The block holds eight wire forks, a hinged cap and the cable at the rear of a data jack. Datum: middle of the face's lower edge, y rearward, z up, mm.

- Board: top z 2.5; 1.2 holes at x ±5.7, y 15.6.
- Forks, from above: 1.35 pitch, alternately y 21.5 and 24.3; stems 1.1 x 0.4, shoulders 2.2 across at z 8.4, 22 N each.
- Contact tips: 1.02 pitch, y 10.5; hold below z 8.24 and apart.
- Cap: 13.2 wide; pivots 2.2 with 1.4 flats, axis y 14.7, z 13.2, |x| 4.2 to 5.5, 40 N upward each; seven 0.7 guide slots at 1.7 pitch; underside z 11.3, but hollow ahead of y 19.9, 10.9 wide and up to z 15.6, sloping up from y 17.1 to z 16.5 at y 18.2 and level behind; two catches, 5.2 apart, hook at z 3.7, y 26 to 27.4.
- Housing, entered from behind: cheeks 12.9 apart and up to z 10.2, 12.3 apart ahead of y 13.2, as far as y 9.7, or 10.6 above z 9.8; grooves 14.6 across below z 3.9; recesses 14.3 across, y 18.7 to 20.5, above z 7.0.
- Cable: 5 to 6, held by a 2.5 tie against 50 N; nothing behind y 38.
- V-0; two mould slides at most.

I mould the block in PC V-0, whose toughness suits snap barbs and thin fins. Two side slides form the barbs, rails, hinge keyholes and the side walls' undersides; all else draws up or down.

Each fork sits in a seat 2.0 thick. Its shoulders bear on 0.44 mm², so 22 N gives 50 MPa. A comb at the front holds the contact tips, with slots that narrow from 0.8 to 0.58.

The keyholes' throats are 1.5 high and open forwards, so the flatted pivots enter only with the cap upright. The holes are blind: 1.1 of solid web inside ties their lips together against the 40 N. Seven fins, 0.45 thick, guide the cap, backed by a cross hump because they are too thin to stand alone.

The saddle ends at y 34.4. Its neck, 3.4 wide and 4.0 deep, is the weak spot: the cable's axis lies about 4.8 above its middle, so 50 N bends it with 240 N mm. On a section modulus of 7.8 mm³ that is 31 MPa, and the direct pull adds 4: about 35 MPa, against PC's yield of some 60. A neck only 2.6 deep would reach about 72 MPa and yield. It needs a pull test even so.

The model, in CadQuery:

```python
"""Terminal block."""

import cadquery as cq
from math import cos, radians, sin, tan

DRAFT = 0.6
WALL, PLAY = 1.0, 0.1
NOSE_L = 13.2
BODY_L = 25.2
CHEEK_H = 10.2
SHELF_Y = 2.9
NOSE_ROOM_W = 12.0
TRAY_W = 12.9
GROOVE_W = 14.6
BOARD_Z, BOARD_T, BOARD_Y = 1.5, 1.0, (SHELF_Y + 2 * PLAY, 25.5)
BOARD_TOP = BOARD_Z + BOARD_T
RAIL_TOP = BOARD_TOP + 1.2
TAIL_Y = (9.8, 11.6)
PEG_HOLE = 1.2
BLOCK_PEG = (5.7, 15.6)
TIGHT = 0.08  # by so much the pegs are wider than their holes
PITCH = 1.02
STRIP_T = 0.4
LOOP_Z = 4.1
LOOP_R = 1.0
ARM = [(12, 3.2), (25, 5.3)]  # angle and length of a contact arm's two runs, which set the height of its tip
TIP_TOP = (LOOP_Z + 2 * LOOP_R * cos(radians(ARM[0][0])) - (LOOP_R - STRIP_T / 2) * cos(radians(ARM[1][0]))
           + sum(length * sin(radians(angle)) for angle, length in ARM))
GROOVE = 0.58
CONTACTS = [((i - 3.5) * PITCH, TAIL_Y[i % 2]) for i in range(8)]  # pins 8 to 1
CHANNEL_PITCH = 1.35
ROW_Y = (21.5, 24.3)
BLADE_T = 0.4
STEM_W = 1.1
SEAT_Z = 8.4
BLADES = [((i - 3.5) * CHANNEL_PITCH, ROW_Y[i % 2]) for i in range(8)]  # pins 7, 8, 3, 6, 1, 2, 5, 4
BLOCK_W, BLOCK_IN, BLOCK_Y, BLOCK_TOP = 15.7, 13.4, 15.9, 16.3
DECK_Z, BACK_Y, WELL_W, SEAT_T = 11.3, 26.0, 1.0, 2.0
HINGE = (14.7, 13.2)
PIVOT_D, PIVOT_FLATS, PIVOT_X, LUG_W = 2.2, 1.4, 4.2, 2.3  # the flats pass the lugs' throats only with the cap upright, which the housing then bars
FIN_T, FIN_PITCH, FIN_TIPS = 0.45, 1.7, [(18.1, 16.9), (17.5, 16.5)]  # long and short in turn
FINS = [((i - 3) * FIN_PITCH, *FIN_TIPS[i % 2]) for i in range(7)]
HUMP = [(16.3, DECK_Z), (16.35, 14.8, 1.5), (18.2, 16.3), (18.6, 16.3), (19.3, 14.8, 1.5), (19.35, DECK_Z)]  # backs the fins, which can't stand free
COMB_FOOT, COMB_HEAD, COMB_DEPTH, COMB_MOUTH = (10.6, 5.3), (9.8, 9.2), 1.05, 0.8
BARB_Y, BARB_Z, BARB_H = (18.8, 20.4), (7.2, 9.8), 0.7
SADDLE_W, SADDLE_Z, SADDLE_END, GUSSET_Z = 5.0, 10.3, 34.4, 3.7
NECK_W, NECK_T, NECK_Y, CABLE_D = 3.4, 4.0, (30.4, 33.2), 6  # for a cable tie of 2.5, and deep enough for a pull of 50 N
CAP_Y = 16.1
CAP_END = 31.7
CAP_TOP = 18.2
CHIN_Z = 15.6
CAP_BODY_Y = (19.9, 27.4)


def pair(x):
    return -x, x


def both_sides(right):
    return right + [(-x, *rest) for x, *rest in reversed(right)]


def outline(*points):
    """A closed outline; a third number rounds that corner."""
    corners = [p[:2] for p in points]
    sketch = cq.Sketch().polygon(corners + corners[:1])
    for x, y, r in (p for p in points if len(p) == 3):
        sketch = sketch.reset().vertices(cq.NearestToPointSelector((x, y, 0))).fillet(r)
    return sketch.reset()


def across(half, *points, x=0):
    """A side outline, extruded by half to each side of x."""
    return cq.Workplane("YZ", origin=(x - half, 0, 0)).placeSketch(outline(*points)).extrude(2 * half)


def narrowing(width, low, high, bottom, top, x=0):
    """A block from low to high about x that narrows upward by the draft."""
    return (cq.Workplane("XY", origin=(x, (low + high) / 2, bottom))
            .rect(width, high - low).extrude(top - bottom, taper=DRAFT))


def widening(width, low, high, bottom, top, x=0):
    """A block from low to high about x that widens upward by the draft."""
    grow = 2 * (top - bottom) * tan(radians(DRAFT))
    return (cq.Workplane("XY", origin=(x, (low + high) / 2, bottom))
            .rect(width, high - low)
            .workplane(offset=top - bottom)
            .rect(width + grow, high - low + grow)
            .loft(ruled=True))


def pegs(place):  # two that are pressed into the board
    return (cq.Workplane("XY", origin=(0, 0, BOARD_TOP))
            .pushPoints(both_sides([place])).circle((PEG_HOLE + TIGHT) / 2).extrude(-BOARD_T)
            .faces("<Z").edges().chamfer(0.15))


def lugs(outer_x):  # two, with keyholes that open forward for the cap's pivots
    (y, z), r, nose = HINGE, (PIVOT_D + PLAY) / 2, NOSE_L + 3 * PLAY
    right = narrowing(LUG_W, nose, HUMP[2][0], DECK_Z, z + r + WALL + PLAY, outer_x - LUG_W / 2)
    right = right.faces(">Z").edges("<Y").chamfer(0.4)
    pivot = cq.Workplane("YZ", origin=(PIVOT_X - PLAY, y, z))
    right = right.cut(pivot.circle(r).extrude(LUG_W))
    throat = (cq.Workplane("YZ", origin=(PIVOT_X - PLAY, y, z))
              .center(-PIVOT_D / 2, 0).rect(PIVOT_D, PIVOT_FLATS + PLAY).extrude(LUG_W))
    right = right.cut(throat)
    return [right, right.mirror("YZ")]


def saddle():  # the cable is tied on its neck; the cap's catches hook under its gusset, or rest on its top
    (neck_y, head_y), root = NECK_Y, BACK_Y - 0.3

    def section(inset):
        half, neck = SADDLE_W / 2 - inset, NECK_W / 2 - inset
        return outline(*both_sides([
            (half, root + inset), (half, neck_y - inset),
            (neck, neck_y - inset, 0.3 + inset), (neck, head_y + inset, 0.3 + inset),
            (half, head_y + inset), (half, SADDLE_END - inset, 0.5 - inset)]))

    height = SADDLE_Z - GUSSET_Z
    part = (cq.Workplane("XY", origin=(0, 0, GUSSET_Z))
            .placeSketch(section(height * tan(radians(DRAFT))),
                         section(0).moved(cq.Location(cq.Vector(0, 0, height))))
            .loft(ruled=True))
    part = part.cut(across(SADDLE_W / 2, (CAP_BODY_Y[1], GUSSET_Z), (neck_y, SADDLE_Z - NECK_T),
                           (SADDLE_END, SADDLE_Z - NECK_T), (SADDLE_END, GUSSET_Z)))
    part = part.cut(narrowing(SADDLE_W - 2.2 * WALL, BACK_Y, neck_y - WALL, GUSSET_Z, SADDLE_Z - 1.5 * WALL))
    cable = (cq.Workplane("XZ", origin=(0, SADDLE_END, SADDLE_Z + CABLE_D / 2 - 0.3))
             .circle(CABLE_D / 2).extrude(SADDLE_END - CAP_BODY_Y[1]))
    return part.cut(cable)


start, wall = NOSE_L + PLAY, WALL + PLAY
(foot_y, foot_z), (head_y, head_z) = COMB_FOOT, COMB_HEAD
side, comb_w, hump_x = TRAY_W / 2 - PLAY, NOSE_ROOM_W - 2 * PLAY, 3 * FIN_PITCH + FIN_T / 2
rail_w, stems_w = GROOVE_W / 2 - PLAY - side, 7 * CHANNEL_PITCH + STEM_W + 2 * PLAY

# side walls
block = across(BLOCK_W / 2, (BLOCK_Y, CHEEK_H), (BLOCK_Y + 0.3, BLOCK_TOP - 1.5, 2), (BLOCK_Y + 1.1, BLOCK_TOP, 1),
               (BODY_L - 0.1, BLOCK_TOP, 0.7), (BODY_L, CHEEK_H))
block = block.faces("|X").edges("not <Z").fillet(0.2)
# body, which stands on the board over the housing's ledges
block = block.union(across(side, (start, BOARD_TOP), (start + 0.1, DECK_Z), (BACK_Y - 0.1, DECK_Z), (BACK_Y, BOARD_TOP)))
# comb, whose slots find the contacts' tips, guide them and hold them down
block = block.union(across(comb_w / 2, COMB_FOOT, COMB_HEAD, (head_y + WALL, head_z), (head_y + WALL + 0.1, DECK_Z),
                           (BLOCK_Y, DECK_Z), (BLOCK_Y, foot_z)))
below_tips = cq.Workplane("XY").rect(BLOCK_W, 2 * BLOCK_Y).extrude(TIP_TOP)
for x, _ in CONTACTS:
    slot = (cq.Workplane(cq.Plane((x, foot_y + COMB_DEPTH, foot_z), (1, 0, 0), (0, -1, -0.2)))
            .placeSketch(outline(*both_sides([(COMB_MOUTH / 2, 0), (GROOVE / 2, 0.5), (GROOVE / 2, DECK_Z)])))
            .extrude(2 * COMB_DEPTH))
    block = block.cut(slot.intersect(below_tips))

# room for the cap
block = block.cut(widening(BLOCK_IN, NOSE_L, CAP_END, DECK_Z, CAP_TOP))
# hump
block = block.union(across(hump_x, *HUMP))
for x, tip_y, tip_z in FINS:  # fins, which keep the cap in line with the forks
    block = block.union(across(FIN_T / 2, (CAP_Y, DECK_Z), (CAP_Y + 0.05, CHIN_Z, 1), (tip_y - 0.1, tip_z),
                               (tip_y + 0.1, tip_z), HUMP[3], (HUMP[3][0], DECK_Z), x=x))
for x in pair((BLOCK_IN / 2 + hump_x) / 2):  # room for the cap's arms
    block = block.cut(widening(BLOCK_IN / 2 - hump_x, NOSE_L, CAP_BODY_Y[0], DECK_Z, CAP_TOP, x))

for top, *sizes in (  # hollows from below
        (DECK_Z - wall, comb_w - 2 * wall, foot_y + COMB_DEPTH + WALL, ROW_Y[0] - WELL_W / 2 - PLAY - wall),
        *[(SEAT_Z - SEAT_T, stems_w, y - WELL_W / 2 - PLAY, y + WELL_W / 2 + PLAY) for y in ROW_Y]):  # for the blades' stems
    block = block.cut(narrowing(*sizes, BOARD_TOP, top))
for y in ROW_Y:  # wells, in which the forks spring
    block = block.cut(widening(2 * side + PLAY, y - WELL_W / 2, y + WELL_W / 2, SEAT_Z, DECK_Z))
# slots that grip the stems
block = block.cut(cq.Workplane("XY", origin=(0, 0, SEAT_Z)).pushPoints(BLADES).rect(STEM_W, BLADE_T).extrude(-SEAT_T))

# barbs
barb = (cq.Workplane("XY", origin=(0, 0, BARB_Z[0]))
        .polyline([(side, BARB_Y[0]), (side + BARB_H, BARB_Y[1] - 0.3), (side + BARB_H, BARB_Y[1]), (side, BARB_Y[1])])
        .close().extrude(BARB_Z[1] - BARB_Z[0]))
# rails, with a lead-in
rail = (cq.Workplane("XY", origin=(0, 0, BOARD_TOP))
        .polyline([(side, start + 0.2), (side + rail_w, start + 1.6), (side + rail_w, BOARD_Y[1]), (side, BOARD_Y[1])])
        .close().extrude(RAIL_TOP - BOARD_TOP))
for part in (barb, rail):
    block = block.union(part).union(part.mirror("YZ"))
for part in (pegs(BLOCK_PEG), saddle(), *lugs(hump_x)):
    block = block.union(part)

result = block
```
